One rotor of a drone hangs on the end of this arm, and its wiring runs inside. All positions are from the inner end, along the arm.

The inner end is bonded into a 12.2 mm socket, 24.7 mm deep, and the outer end into another of 12.2 mm, 24 mm deep. Their shoulders are 204 mm apart. Two fasteners lock the arm from above: a 3 mm pin whose axis crosses the arm's at 15 mm, leaning 10° toward the outer end and stopping 5 mm above the centreline, and an M3 cone-point screw at 199 mm, square to the arm.

A three-pole plug, 9.2 mm over its corners, must pass right through after bonding, so nothing may cross its way.

The rotor's axis is at 227 mm. It lifts with 9.3 N, and a knock there reaches 50 N from any side. Sag at full lift should stay under 1 mm. Used outdoors on damp grass; 120 a year.

The plug sets the bore and the sockets set the outside: 12 mm with a 1 mm wall leaves 10 mm inside.

Between the sockets the knock acts on a 202 mm lever, and the section modulus is 88 mm³, so the stress is 50 x 202/88 = 115 MPa. Aluminium 6061-T6 yields at more than twice that. At 9.3 N the end sags 0.7 mm. Each tube weighs 19 g.

It is sawn from stock tube to 204 mm, and both ends are chamfered 0.3 mm to enter the epoxy cleanly. The two locking holes go through the upper wall only: 3.4 mm for the pin, drilled at its 10° lean, and 2.2 mm for the screw's cone, which seats on the rim. Both are drilled in one jig, so that they line up, and deburred inside to spare the leads. Blue anodising protects it outdoors.

CAD program (CadQuery, mm):

```python
"""Arm tube."""

import math

import cadquery as cq

MOTOR_R = 275
DECK_Z = 86
DIHEDRAL = 10
STANDOFF_AT = 68.5
TUBE_D, TUBE_DROP = 12, 13
TUBE_WALL, TUBE_L, TUBE_CHAMFER = 1, 204, 0.3
SOCKET_L = 24
PIN_HOLE_D = 3.4
POINT_HOLE_D = 2.2
TUBE_BORE = TUBE_D - 2 * TUBE_WALL
POD_IN = 47
SET_SCREW_AT = 28
TUBE_OUT = POD_IN - SOCKET_L
TUBE_IN = TUBE_OUT + TUBE_L
POD = cq.Location((MOTOR_R, 0, DECK_Z), (0, 1, 0), -DIHEDRAL)
TUBE = POD * cq.Location((-TUBE_IN, 0, -TUBE_DROP))
PIN_ON_TUBE = (STANDOFF_AT - TUBE.toTuple()[0][0]) / math.cos(math.radians(DIHEDRAL))
POINT_ON_TUBE = TUBE_IN - SET_SCREW_AT

tube = (
    cq.Workplane("YZ")
    .circle(TUBE_D / 2)
    .circle(TUBE_BORE / 2)
    .extrude(TUBE_L)
    .edges("%CIRCLE")
    .chamfer(TUBE_CHAMFER)
)

# Two holes in the upper wall, for the locking pin, which leans toward the outer end, and the set screw's point; nothing crosses the bore
pin_hole = (
    cq.Workplane("XY", origin=(PIN_ON_TUBE, 0, 0))
    .transformed(rotate=(0, DIHEDRAL, 0))
    .circle(PIN_HOLE_D / 2)
    .extrude(TUBE_D)
)
point_hole = (
    cq.Workplane("XY", origin=(POINT_ON_TUBE, 0, 0))
    .circle(POINT_HOLE_D / 2)
    .extrude(TUBE_D)
)

result = tube.cut(pin_hole).cut(point_hole)
```
